Wanted: the propeller that turns anticlockwise, seen from above, for a 200 g racing quadcopter. It must be 88.9 ±0.5 mm across.

Measured from the motor's seat, 7.5 mm in diameter: the shaft is 1.5 mm thick and rises 4.5 mm. Two M2 threads 5 mm apart, one each side of it, are 2.5 mm deep, and the M2 x 7 screws must enter at least 2 mm. The screws carry the torque; the shaft should do the centring.

The motor turns 3500 rpm per volt unloaded, on 14.8 V. Each propeller must give at least 2.5 N, and will see up to 5 N. The craft has to reach 80 km/h. Blades hit gates and grass all day, and pilots replace them often, so they must be cheap. 8,000 a year, plus spares.

Cheap, tough and by the thousand means injection moulding, and polycarbonate takes knocks well. The mould parts along the blade edges, and the gate sits on the axis, where the bore is drilled afterwards.

The pitch is 50.8 mm: 80 km/h then needs 22.2/0.0508 = 437 turns a second, 26,200 rpm, about half the unloaded speed. Three blades give more area than two in the fixed diameter. Their twist follows the pitch, but eases off near the hub, where it would grow too steep.

The blades thin from 1.5 mm at the root to 0.7 mm at the tip, with 0.2 mm edges. That is thick for their chord and costs some current, but they fill easily.

The hub is 10 mm across and 4.7 mm high, so the screws enter 2.3 mm. Its 1.5 mm bore centres it on the shaft, and the screw holes are 2.2 mm. Two pockets underneath keep the hub from being one thick lump that sinks as it cools.

The model, in CadQuery:

```python
"""Propeller CCW."""

import cadquery as cq
from math import pi

M2_CLEAR = 2.2
SHAFT_D = 1.5
PROP_HOLES = 5
PROP_D, PROP_PITCH, BLADES = 88.9, 50.8, 3
HUB_D, HUB_H, HUB_DRAFT, HUB_BORE, HUB_HOLE = 10, 4.7, 1, SHAFT_D, M2_CLEAR  # snug on the shaft, which centres it
HUB_CORE, HUB_CORE_AT, HUB_CORE_H = (3.6, 2), 2.7, 3.4  # two pockets in the underside
AEROFOIL = [(0, 0), (0.08, 0.75), (0.3, 1), (0.65, 0.97), (0.85, 0.92), (1, 0)]  # share of the chord, share of the thickness beyond the edge's
CAMBER, BLADE_EDGE = 0.05, 0.2
BLADE = [(2.5, 2.6, 3.5, 5.2, 1.5), (6, 3.6, 3.9, 7, 1.5), (10, 4.3, 4.2, 8.3, 1.35), (15, 4.7, 4.3, 8.8, 1.2), (20, 4.8, 4.1, 8.7, 1.1),
         (30, 4.4, 3.4, 7.4, 1), (38, 3.6, 2.8, 5.9, 0.9), (42.5, 2.8, 2.5, 4.7, 0.85), (PROP_D / 2, 1.4, 2.2, 3.2, 0.7)]
ROOT_SLOPE = 0.07  # the twist eases off toward the hub: slope per mm of radius, at most


def blade_stations(hand):
    """For each radius: the plane across the blade, its mean line from the leading edge, and half its thickness there. hand 1 turns anticlockwise."""
    for r, lead, high, width, thick in BLADE:
        slope = min(PROP_PITCH / (2 * pi * r), 0.2 + ROOT_SLOPE * r, 0.56)
        mean = [(hand * (t * width - lead), high + t * width * (4 * CAMBER * (1 - t) - slope)) for t, _ in AEROFOIL]
        yield cq.Plane.named("XZ", origin=(0, r, 0)), mean, [(BLADE_EDGE + full * (thick - BLADE_EDGE)) / 2 for _, full in AEROFOIL]


hand = 1

sections = []
for plane, mean, halves in blade_stations(hand):
    back, belly = [[(x, z + side * half) for (x, z), half in zip(mean, halves)] for side in (1, -1)]
    section = (
        cq.Workplane(plane)
        .moveTo(*back[0])
        .spline(back[1:], includeCurrent=True)
        .lineTo(*belly[-1])
        .spline(belly[-2::-1], includeCurrent=True)
        .close()
    )
    sections.append(section.val())
blade = cq.Workplane(obj=cq.Solid.makeLoft(sections))

propeller = cq.Workplane("XY").circle(HUB_D / 2).extrude(HUB_H, taper=HUB_DRAFT)
for i in range(BLADES):
    propeller = propeller.union(blade.rotate((0, 0, 0), (0, 0, 1), i * 360 / BLADES))

bore = cq.Workplane("XY").circle(HUB_BORE / 2).extrude(2 * HUB_H, both=True)
holes = (
    cq.Workplane("XY")
    .pushPoints([(-PROP_HOLES / 2, 0), (PROP_HOLES / 2, 0)])
    .circle(HUB_HOLE / 2)
    .extrude(2 * HUB_H, both=True)
)
pockets = (
    cq.Workplane("XY")
    .pushPoints([(0, -HUB_CORE_AT), (0, HUB_CORE_AT)])
    .slot2D(*HUB_CORE)
    .extrude(HUB_CORE_H, taper=HUB_DRAFT)
)

result = propeller.cut(bore).cut(holes).cut(pockets)
```
